Needed: the piece that holds one swivel castor over an opening in a robot's floor. One design must serve all four corners, 800 a year.

Heights are from the ground, distances from the swivel axis.
- Castor plate 77 x 67 mm, its top at 100 mm, four M8 bolts on 61.5 x 51.5 mm, the longer pitch lengthwise
- The wheel touches the ground 30 mm off the axis and sweeps a radius of 69 mm
- Floor plate 4 mm thick, top at 29 mm, with a 150 mm opening and a slot 160.4 x 24.4 mm lengthwise across it; nothing may show below the floor
- A frame post's face stands 80 mm from the axis, to be joined to this piece
- On the opposite side, at 80 mm, a small plate is held by two M4 screws 40 mm apart, 84 mm high
- Worst load 1,040 N upward at the wheel

A U of 4 mm S235, laser cut and bent twice, spans the castor and welds to floor and post. Its legs are 152 mm apart inside, which clears the wheel's sweep by 7 mm and puts the outer faces at 80 mm, against the post.

It is 76 mm wide, enough to back the whole castor plate. With the wheel trailing lengthwise, nearly all of the 1,040 N comes up through one row of bolts, 47 mm from the leg's middle: 1,040 x 47 x 109 / 156 = 34.2 N m. Less two 9 mm holes, the section has 155 mm³, so the stress is about 220 MPa, against a yield of 235.

Each leg ends in a 24 mm tenon, 3.5 mm long, that drops into the floor's slot and stays above its underside. The two M4 threads are cut straight into the leg away from the post. Every bridge has them, so there is only one part to stock.

CAD program (build123d, mm):

```python
"""Castor bridge, about the swivel axis. z = 0 is the top of the castor plate, 100 mm above the ground; x runs lengthwise, with the post at -x."""

import math
from build123d import *

SIDES = (-1, 1)
DOWN = (Align.CENTER, Align.CENTER, Align.MAX)
CLEARANCE = 25
PLATE_T, PLATE_BEND = 4, 4  # floor and bridges
FLOOR_Z = CLEARANCE + PLATE_T
TENON_W = 24
TENON_L = 3.5
BRIDGE_SPAN, BRIDGE_W, BRIDGE_SCREWS, BRIDGE_SCREW_Z = 152, 76, 40, 84
CASTOR_H = 100
CASTOR_BOLTS = (61.5, 51.5)
CLEAR = {3: 3.4, 4: 4.5, 5: 5.5, 6: 6.6, 8: 9}  # ISO 273, medium


def grid(pitch, at=(0, 0)):
    """The corners of a rectangle of holes, or its two ends if one pitch is 0."""
    return sorted({(at[0] + i * pitch[0] / 2, at[1] + k * pitch[1] / 2) for i in (-1, 1) for k in (-1, 1)})


def hoop(span, legs, t):
    """A U of inside width span on z = 0, whose legs end at the height legs."""
    z = math.copysign(t / 2, legs)
    return [(-(span + t) / 2, legs), (-(span + t) / 2, z), ((span + t) / 2, z), ((span + t) / 2, legs)]


BRIDGE_LINE = [(x, z + PLATE_T) for x, z in hoop(BRIDGE_SPAN, FLOOR_Z - TENON_L - CASTOR_H - PLATE_T, PLATE_T)]


def bent(points, t, r, plane=Plane.XZ):
    """The section of a sheet of thickness t whose middle follows points, bent to the inside radius r."""
    with BuildSketch(plane) as section:
        with BuildLine():
            FilletPolyline(*points, radius=r + t / 2)
        trace(line_width=t)
    return section.sketch


def holes(points, d, plane=Plane.XY):
    with BuildSketch(plane) as pattern:
        with Locations(*points):
            Circle(d / 2)
    return pattern.sketch


with BuildPart() as bridge:
    extrude(bent(BRIDGE_LINE, PLATE_T, PLATE_BEND), amount=BRIDGE_W / 2, both=True)
    with Locations(*[(0, s * (TENON_W + BRIDGE_W) / 2, FLOOR_Z - CASTOR_H) for s in SIDES]):
        Box(2 * BRIDGE_SPAN, BRIDGE_W, TENON_L, align=DOWN, mode=Mode.SUBTRACT)  # leaves a tenon on each leg
    with Locations(*grid(CASTOR_BOLTS)):
        Hole(CLEAR[8] / 2)
    extrude(holes(grid((BRIDGE_SCREWS, 0), (0, BRIDGE_SCREW_Z - CASTOR_H)), 4, Plane.YZ), amount=BRIDGE_SPAN, mode=Mode.SUBTRACT)  # M4

result = bridge.part
```
